- Carries the steel deck of a tunnel vehicle across its two main rails and out to the deck's edges.
- Datum: vehicle centreline and the rails' top face. The rails are 100 wide, centred 450 to each side. The deck's underside lies 40 above them.
- At each end it meets an edge section whose inner face is 1,080 from the centreline.
- Worst load: one side of a compressor puts 1.7 kN on it at 600 and 1.7 kN at 1,000 from the centreline. Rough roads double both.
- Wet, with concrete splashes.
- 280 a year.

The bearer is a cantilever beyond the rail's outer face at 500. The two loads act 100 and 500 out, so the moment is 1.7 x 0.6 = 1.0 kN m, or 2.0 on a rough road.

Only 40 mm of height is free, so the section has to gain its strength in width. An 80 x 40 x 4 hollow section laid flat has a modulus of about 10,700 mm³ with its rounded corners. The stress is then about 190 MPa, against 355 for S355. The 80 mm top also gives two deck plates room to meet on one bearer and be welded there.

It is cut square at 2,160 mm, which fills the space between the edge sections. There are no holes: the saw is the only machine it sees before welding, and paint follows.

The model, in build123d:

```python
"""Deck bearer. x is measured from the vehicle's centreline and z from the floor: the rails' top face lies at z = 1062."""

from build123d import *

CUT = Mode.SUBTRACT


def both(v, about=0):
    return about - v, about + v


HALF_WIDTH = 1140
DECK, DECK_T = 1110, 8
UNDER_DECK = DECK - DECK_T
RAIL_TOP = UNDER_DECK - 40


def plan(z):
    """Sketch in x, y; it extrudes upward."""
    return Plane.XY.offset(z)


def side(x):
    """Sketch in y, z; it extrudes to the right."""
    return Plane.YZ.offset(x)


def across(y):
    """Sketch in x, z; it extrudes aft."""
    return Plane.XZ.offset(-y)


def outline(plane, *corners):
    """A closed sketch through corners (u, v) or (u, v, radius)."""
    with BuildSketch(plane) as sketch:
        Polygon(*[c[:2] for c in corners], align=None)
        for u, v, radius in (c for c in corners if len(c) == 3 and c[2]):
            fillet(sketch.vertices().sort_by_distance((u, v, 0))[0], radius)
    return sketch.sketch


def panel(plane, us, vs, radius=0):
    return outline(plane, (us[0], vs[0], radius), (us[1], vs[0], radius), (us[1], vs[1], radius), (us[0], vs[1], radius))


def hollow_section(axis, xs, ys, zs, wall):
    """A cold-formed rectangular tube that fills this box."""
    plane, us, vs, ends = {"X": (side(xs[0]), ys, zs, xs), "Y": (across(ys[1]), xs, zs, ys), "Z": (plan(zs[0]), xs, ys, zs)}[axis]
    extrude(panel(plane, us, vs, 2 * wall), amount=ends[1] - ends[0])
    extrude(panel(plane, (us[0] + wall, us[1] - wall), (vs[0] + wall, vs[1] - wall), wall), amount=ends[1] - ends[0], mode=CUT)


with BuildPart() as part:
    hollow_section("X", both(HALF_WIDTH - 60), both(40), (RAIL_TOP, UNDER_DECK), 4)

result = part.part
```
